A swing-up push handle turns on two brackets, one at each side of a robot's console. Requirement: 3,000 brackets a year, lefts and rights together.

Origin: the handle's axis at the bracket's outer face. Dimensions in mm.

- Below: a flat deck at -36 with M6 threads, 32 ahead of and behind the axis, 20 inboard.
- On the axis: a 12 mm pivot screw. A friction disc of 30 diameter is pressed on the outer face with 950 N.
- A stop screw M8 sits 18.0 ahead of the axis and 12.6 below it.
- On the left side only, a switch with an M6 thread sits 41 ahead and 2 above. It has no nut and screws into the bracket.
- Inside the cover there is room for 55 ahead and behind, 34 inboard and 22 above.
- Worst load: 1.6 kN fore and aft on the pivot, 7 outboard of the face.
- Dry indoor air; the friction face must stay flat.

Left and right differ only in which way is forward. If every off-centre hole is cut twice, ahead and behind, one part serves both sides when turned about. That makes a single run of 3,000.

It is an angle of 4 mm S355, laser-cut, folded once and zinc-plated. The pivot hole is reamed to 12 mm. The switch's two holes, drawn at the thread's 6 mm, are cut to 5 mm and tapped M6.

The load pushes along the upright leg, 36 mm above its foot: 58 N m on a section 84 mm wide and 4 mm thick, or 12 MPa. Because it acts 9 mm outside the leg's middle it also twists the leg, with about 32 MPa of shear. Both are far below the steel's yield.

The leg rises 18 mm above the axis, so it backs the whole 30 mm friction disc. Its ears reach 51 mm to each side, which leaves 7 mm of metal outside the switch's hole. The foot runs 32 mm inboard under the two M6 screws.

The part in CadQuery (millimetres):

```python
"""Pivot bracket. About the handle's axis; its friction face is y = 0. It serves on both sides, and so has its holes twice."""

import math
import cadquery as cq

SIDES = (-1, 1)  # left, right
BRIDGE_Z = 725
PIVOT = (72, 0, 761)
STOP_R = 22
MAGNET_R = 41
PIVOT_BOLTS = [(-32, -20), (32, -20)]
STOP_ANGLE = 215


def polar(centre, radius, degrees):
    return centre[0] + radius * math.cos(math.radians(degrees)), centre[1] + radius * math.sin(math.radians(degrees))


HANDLE_STOP = polar((0, 0), STOP_R, STOP_ANGLE)

foot = BRIDGE_Z - PIVOT[2]

angle = (
    cq.Workplane("YZ")
    .moveTo(-32, foot)
    .lineTo(-8, foot)
    .tangentArcPoint((0, foot + 8), relative=False)
    .lineTo(0, 0)
    .lineTo(-4, 0)
    .lineTo(-4, foot + 8)
    .threePointArc((-8 + 4 * math.sqrt(0.5), foot + 8 - 4 * math.sqrt(0.5)), (-8, foot + 4))
    .lineTo(-32, foot + 4)
    .close()
    .extrude(42, both=True)
)

plate = (
    cq.Workplane("XZ")
    .polyline([(51, -12), (51, 11), (18, 18), (-18, 18), (-51, 11), (-51, -12)])
    .close()
    .extrude(4)
    .edges("|Y")
    .fillet(6)
)

bolt_holes = cq.Workplane("XY", origin=(0, 0, foot)).pushPoints(PIVOT_BOLTS).circle(6.6 / 2).extrude(4)
pivot_hole = cq.Workplane("XZ").circle(12 / 2).extrude(4)
stop_holes = (
    cq.Workplane("XZ")
    .pushPoints([(s * HANDLE_STOP[0], HANDLE_STOP[1]) for s in SIDES])
    .circle(8.2 / 2)
    .extrude(4)
)
magnet_holes = cq.Workplane("XZ").pushPoints([(s * MAGNET_R, 2) for s in SIDES]).circle(6 / 2).extrude(4)

result = angle.union(plate).cut(bolt_holes).cut(pivot_hole).cut(stop_holes).cut(magnet_holes)
```
